When software limits fail, a robot arm's hub runs into two polyurethane buffers, and this piece carries both. Measured from the arm's axis, the base plate's underside lies 90 mm above. At the end of its rise, one horn of the hub stands upright over the axis; at the end of its fall, the other lies level with the axis, on the side toward the robot's middle. Each must meet the free end of its buffer squarely, 65 mm from the axis. The buffers are 40 mm across and 35 mm long, with an M8 stud of 16 mm. The blow reaches about 12 kN on the rise and 16 kN on the fall. A drive bracket stands 41 mm to one side of the arm's middle plane. The depot changes buffers; we build 300 blocks a year.

The buffers' places settle nearly every size. One seat has to be 35 mm from the axis sideways, the other 35 mm above it. A block 60 mm long and 55 mm high, centred 65 mm from the axis, gives both, and at 48 mm wide it clears the bracket. It is milled from 6061.

The fall only presses the block against the plate. The rise pushes it sideways, 25 mm below the plate: two 6 mm dowels take the shear, 12,000 / (2 × 28.3) = 212 MPa before the screws' friction helps, and the tipping adds about 3 kN to each of the two screws on the buffer's side.

Four M6 screws go in from below, with heads sunk 12 mm. Their bores pass the lower buffer by 1.7 mm, so the block comes off with both buffers on it. The M8 threads are 18 mm deep, and the two never meet.

The part in CadQuery (millimetres):

```python
"""Stop block. Hangs under the base plate at z = 0, behind the hub. The hub's horns meet its two buffers two to three degrees past the ends of the arm's range."""

from math import radians, tan
import cadquery as cq

CLEAR = {3: 3.4, 4: 4.5, 5: 5.5, 6: 6.6, 8: 9, 16: 17.5}
PITCH = {3: 0.5, 4: 0.7, 5: 0.8, 6: 1, 8: 1.25, 16: 2, 17: 1}
DOWEL_D, DOWEL_L = 6, 16
PIN_PRESS = 0.03
PLATE_Z = 90
BUFFER_H = 35
BUFFER_THREAD = 8
BUFFER_STUD = 16
BUFFER_LEVER = 65
BLOCK_L, BLOCK_W, BLOCK_H = 2 * (BUFFER_LEVER - BUFFER_H), 48, PLATE_Z - BUFFER_H  # the stop block, which carries both buffers of an arm
BLOCK_SCREWS = (44, 32)
BLOCK_BORE = 11
BLOCK_SUNK = 12


def facing(point, way):
    return cq.Plane(origin=point, normal=way).location


def turned(points):
    """A half section (radius, z), turned about Z."""
    return cq.Workplane("XZ").polyline(points).close().revolve(360, (0, 0, 0), (0, 1, 0)).val()


def hole(point, way, d, depth):
    """A blind hole that enters at the point and runs along way, with a 140 degree drill point."""
    tool = turned([(0, 0), (d / 2, 0), (d / 2, depth), (0, depth + d / 2 * tan(radians(20)))])
    return tool.moved(facing(point, way))


def tapped(point, way, d, depth):
    """Blind tapped hole: the thread at its major diameter, the core hole three pitches deeper."""
    core = (d - PITCH[d]) / 2
    end = depth + 3 * PITCH[d]
    tool = turned([(0, 0), (d / 2, 0), (d / 2, depth), (core, depth), (core, end), (0, end + core * tan(radians(20)))])
    return tool.moved(facing(point, way))


NX = (-1, 0, 0)
PZ = (0, 0, 1)
NZ = (0, 0, -1)
BLOCK_DOWELS = [(0, s * BLOCK_SCREWS[1] / 2, 0) for s in (1, -1)]
BUFFER_SEATS = [((BLOCK_L / 2, 0, BUFFER_LEVER - PLATE_Z), NX), ((0, 0, -BLOCK_H), PZ)]  # for the arm's rise, and for its fall

block = (
    cq.Workplane("XY")
    .rect(BLOCK_L, BLOCK_W)
    .extrude(-BLOCK_H)
    .faces("<Z")
    .workplane()
    .rarray(*BLOCK_SCREWS, 2, 2)
    .cboreHole(CLEAR[6], BLOCK_BORE, BLOCK_SUNK)
)
for dowel in BLOCK_DOWELS:
    block = block.cut(hole(dowel, NZ, DOWEL_D - PIN_PRESS, DOWEL_L / 2))
for seat, way in BUFFER_SEATS:
    block = block.cut(tapped(seat, way, BUFFER_THREAD, BUFFER_STUD + 2))

result = block
```
